This piece joins a walking robot's shank to its foot and lets the foot pitch and roll about two axes that cross at right angles. Their crossing is the datum.

- Pitch axis: two 6001 bearings (12 × 28 × 8 mm) sit in the shank, with their inward faces at ±29 mm. Their inner rings are pressed on this piece. Its shoulders may touch only those rings, which are 17 mm across. The piece pitches with the foot, up to 40° each way from square to the leg.
- Roll axis: a ground pin of 16.04 mm is pressed through the centre. The foot's bearing blocks begin at ±20 mm along it.
- Load: 2.6 kN along the leg, when the robot pushes off from its toes at full ankle torque, shared by the two bearings.
- Landing shocks on every step.
- 120 a year.

Two press fits and a shock on every step call for steel, so this is 42CrMo4, turned in one piece, with ground 12 mm journals. Each journal ends 0.5 mm inside its bearing's outer face. The shoulders are 16.5 mm across, so they meet the inner ring and nothing else.

The middle is a 26 mm barrel, cross-drilled 16 mm for the roll pin. That leaves 5 mm of steel on either side of the hole. Each bearing takes 1.3 kN, 33 mm from the centre, which gives 43 N m at the drilled section. With the foot square to the leg its modulus is about 1,130 mm³, so the stress is near 38 MPa. But the hole turns with the foot: at 40° of pitch the load also bends the two remaining segments in their weak direction, where their second moment is only 3,170 mm⁴ against 14,650, and the stress at the hole's edge rises to about 107 MPa. The 16.5 mm necks are round and see 44 MPa where the taper ends, at any pitch. Quenched and tempered, the steel has ample room for landing shocks.

The barrel keeps its full diameter for 12 mm each way, past the edge of the hole, and then tapers down to the shoulders. At a radius of 13 mm it stays 7 mm clear of the foot's blocks.

The part in build123d (millimetres):

```python
"""Ankle cross."""

import math
from build123d import *

FORK = 29
ANKLE_BEARING = (12, 28, 8)


def frame(origin=(0, 0, 0), z=(0, 0, 1), x=None):
    """A place: its origin, and where its z and x point."""
    return Location(Plane(origin, x_dir=x or ((0, 1, 0) if abs(z[0]) > 0.9 else (1, 0, 0)), z_dir=z))


PLUS_Y = (0, 1, 0)


def broken(points, edge=0.4):
    """A turned profile of (diameter, z) as (radius, z), with its outside corners chamfered."""
    ring = [Vector(d / 2, z) for d, z in points]
    way = math.copysign(1, sum(a.cross(b).Z for a, b in zip(ring, ring[1:] + ring[:1])))
    out = []
    for a, b, c in zip(ring[-1:] + ring, ring, ring[1:] + ring[:1]):
        u, v = (b - a).normalized(), (c - b).normalized()
        size = min(edge, 0.4 * (b - a).length, 0.4 * (c - b).length)
        out += [b - u * size, b + v * size] if way * u.cross(v).Z > 0.95 and b.X > 0 and size >= 0.15 else [b]
    return [(round(p.X, 4), round(p.Y, 4)) for p in out]


def half_section(profile):
    return Face(Wire.make_polygon([(r, 0, z) for r, z in profile]))


def hole(places, *steps, lead=0):
    """Cuts stepped holes, (diameter, depth) from the mouth along -z of each place."""
    profile, top = [(0, 0)], 0
    for d, depth in steps:
        profile += [(d / 2 + lead, 0), (d / 2, -lead)] if lead and not top else [(d / 2, -top)]
        profile.append((d / 2, -depth))
        top = depth
    cutter = Solid.revolve(half_section(profile + [(0, -top)]), 360, Axis.Z)
    add([cutter.moved(p) for p in places], mode=Mode.SUBTRACT, clean=False)


def ankle_cross_profile():
    d, end = ANKLE_BEARING[0], FORK + ANKLE_BEARING[2] - 0.5
    half = [(0, end), (d, end), (d, FORK), (16.5, FORK), (16.5, 18), (26, 12)]
    return broken(half + [(d, -z) for d, z in half[::-1]])


with BuildPart() as cross:
    revolve(half_section(ankle_cross_profile()), Axis.Z)
    hole([frame((0, 14, 0), PLUS_Y)], (16, 28))

result = cross.part
```
